Behind a silt drum, a flat suction hood narrows to a pump inlet of 64 mm bore, and this upright wall closes its right half between a steel floor and a steel roof 45 mm apart. From the inlet's axis, the hood's corner is 215 mm to the right and 146 mm ahead; a rubber corner piece lies against the wall's back, running inward and rearward at 28°, with screws 28 and 76 mm from the corner, 37 mm above the floor. Solids of 35 mm must pass an 8 mm screen bar that stands 4 mm right and 85 mm ahead of the axis, and a turning drive boss lies 48 mm to the right. In the smallest pipe the bore comes up to 17 mm below floor level at 150 mm to the right, and 22 mm above it at 205 mm; steel must clear it.

The wall has to lead slurry from a wide mouth into a 64 mm inlet with no ledge for silt. One strip of 3 mm 304, laser-cut and folded three times, does it, and welds to floor and roof.

From the corner it runs in along the 28° line, turns back beside the inlet, and closes behind it with two 45° folds. Its middle line keeps 36 mm from the inlet's axis, so its inner face stands 2.5 mm outside the bore. The first fold leaves about 40 mm to the screen bar. The last leg stops 0.3 mm short of the middle, where the opposite wall meets it.

The lower outer corner would strike the smallest pipe. A slanting cut takes it away, from 37 mm above the floor near the corner down to the floor 72 mm along, and the rubber covers the opening. Two 5.5 mm holes above the cut hold that rubber.

CAD program (build123d, mm):

```python
"""Right hood wall. x points left, y rearward and z up; the inlet's axis stands at x = 10, y = -80, and the floor's upper face lies at z = 17. The wing is the rubber corner piece."""

import math
from collections import namedtuple
from build123d import *

HOOD_T = 3
HOOD_FLOOR = 14
HOOD_TOP = 62
HOOD_CORNER, HOOD_SWEEP = (205, -226), 28  # of the wings' middle line
WALL_CUT = ((10, 54), (72, 17))
WING_SCREWS = (28, 76)
WING_SCREW_Z = 54
THROAT_X = 36
THROAT_END = ((36, 15), (15, 36), (0.3, 36))
PUMP_X = 10
PUMP_Y = -80
CLEAR = {2: 2.4, 3: 3.4, 4: 4.5, 5: 5.5, 6: 6.6, 8: 9, 10: 11}
UP = (0, 0, 1)
Drilling = namedtuple("Drilling", "at along d depth pitch blind reamed")


def polar(r, angle, about=(0, 0)):
    return about[0] + r * math.cos(math.radians(angle)), about[1] + r * math.sin(math.radians(angle))


def drilled(points, along, d, depth, blind=False, reamed=False):
    return [Drilling(tuple(at), tuple(along), d, depth, 0, blind, reamed) for at in points]


def core_d(hole):
    return round(hole.d - hole.pitch + 0.01, 1)


def facing(at, along, across=None):
    """A place whose z points along the given way."""
    return Location(Plane(at, x_dir=across, z_dir=along))


def broken(points):
    """The corners of a turned section; a third number chamfers that corner."""
    corners = []
    for before, point, after in zip([points[-1], *points], points, [*points[1:], points[0]]):
        for other in (before, after) if len(point) > 2 else (None,):
            share = point[2] / math.dist(point[:2], other[:2]) if other else 0
            corners.append(tuple(point[i] + (other[i] - point[i]) * share if other else point[i] for i in (0, 1)))
    return corners


def half_section(points):
    """A turned section of (radius, z) corners, to revolve about z."""
    return Face(Wire.make_polygon([(r, 0, z) for r, z in broken(points)]))


def outline(points, plane=Plane.XY):
    """A flat face through the corners; a third number rounds that corner."""
    face = Face(Wire.make_polygon([p[:2] for p in points]))
    for x, y, radius in (p for p in points if len(p) > 2):
        face = face.fillet_2d(radius, [face.vertices().sort_by_distance((x, y, 0))[0]])
    return plane.from_local_coords(face if face.normal_at().Z > 0 else -face)


def folded(middle, t, plane=Plane.XY, radius=None):
    """The section of a sheet of thickness t, bent along its middle line; the inside radius is t unless it is given."""
    points, sides, radius = [Vector(*p) for p in middle], ([], []), radius or t
    ways = [(b - a).normalized() for a, b in zip(points, points[1:])]
    for point, before, after in zip(points, [ways[0], *ways], [*ways, ways[-1]]):
        mitre, turn = Vector(0, 0, 1).cross(before + after) / (1 + before.dot(after)), before.cross(after).Z
        for side, sign in zip(sides, (1, -1)):
            corner = point + mitre * sign * t / 2
            side.append((corner.X, corner.Y, radius if turn * sign > 0 else radius + t) if abs(turn) > 1e-6 else (corner.X, corner.Y))
    return outline(sides[0] + sides[1][::-1], plane)


def drill(holes):
    """Cuts the holes. A blind one ends in the drill's point, three pitches past its thread."""
    tools = []
    for hole in holes:
        r, steps = hole.d / 2, [(0, 0), (hole.d / 2, 0), (hole.d / 2, hole.depth)]
        if hole.blind and hole.pitch:
            r = core_d(hole) / 2
            steps += [(r, hole.depth), (r, hole.depth + 3 * hole.pitch)]
        steps.append((0, steps[-1][1] + 0.6 * r * hole.blind))
        tools.append(Solid.revolve(half_section(steps), 360, Axis.Z).moved(facing(hole.at, hole.along)))
    for size in sorted({(h.d, h.along) for h in holes}):
        add([tool for tool, h in zip(tools, holes) if (h.d, h.along) == size], mode=Mode.SUBTRACT)


HOOD_INSIDE = HOOD_TOP - HOOD_FLOOR - HOOD_T
WALL_WAY, WALL_OUT = polar(1, 180 - HOOD_SWEEP), polar(1, 90 - HOOD_SWEEP)


def on_hood(along, behind, side=1):
    """A place of the plan, so far in from the hood's corner and so far behind the wing's middle."""
    x, y = (HOOD_CORNER[i] + along * WALL_WAY[i] + behind * WALL_OUT[i] for i in (0, 1))
    return side * x, y


def hood_at(x, behind):
    """Where a line so far behind the wing's middle comes to that x."""
    return x, on_hood((abs(x) - on_hood(0, behind)[0]) / WALL_WAY[0], behind)[1]


def hood_face(behind, side=1):
    """An upright plane in the hood's back, so far behind the wing's middle, that looks into the hood. X runs along it, toward the corner on the left and from it on the right; Y is up."""
    inward = Vector(-side * WALL_OUT[0], -WALL_OUT[1], 0)
    return Plane(on_hood(0, behind, side), x_dir=Vector(UP).cross(inward), z_dir=inward)


def wing_screws(behind, side):
    return [Location(hood_face(behind, side)) * Pos(-side * along, WING_SCREW_Z) for along in WING_SCREWS]


def wing_holes(side):
    return drilled([place.position for place in wing_screws(HOOD_T, side)], hood_face(0, side).z_dir, CLEAR[5], 3 * HOOD_T)


side = -1

(start, high), (end, low) = WALL_CUT
middle = [on_hood(start, -HOOD_T, side), hood_at(PUMP_X + side * THROAT_X, -HOOD_T), *[(PUMP_X + side * x, PUMP_Y + y) for x, y in THROAT_END]]
with BuildPart() as wall:
    extrude(folded(middle, HOOD_T, Plane.XY.offset(HOOD_TOP - HOOD_INSIDE)), HOOD_INSIDE)
    extrude(outline([(-side * start, high), (-side * end, low), (-side * start, low)], hood_face(0, side)), 2 * HOOD_T, mode=Mode.SUBTRACT)
    drill(wing_holes(side))

result = wall.part
```
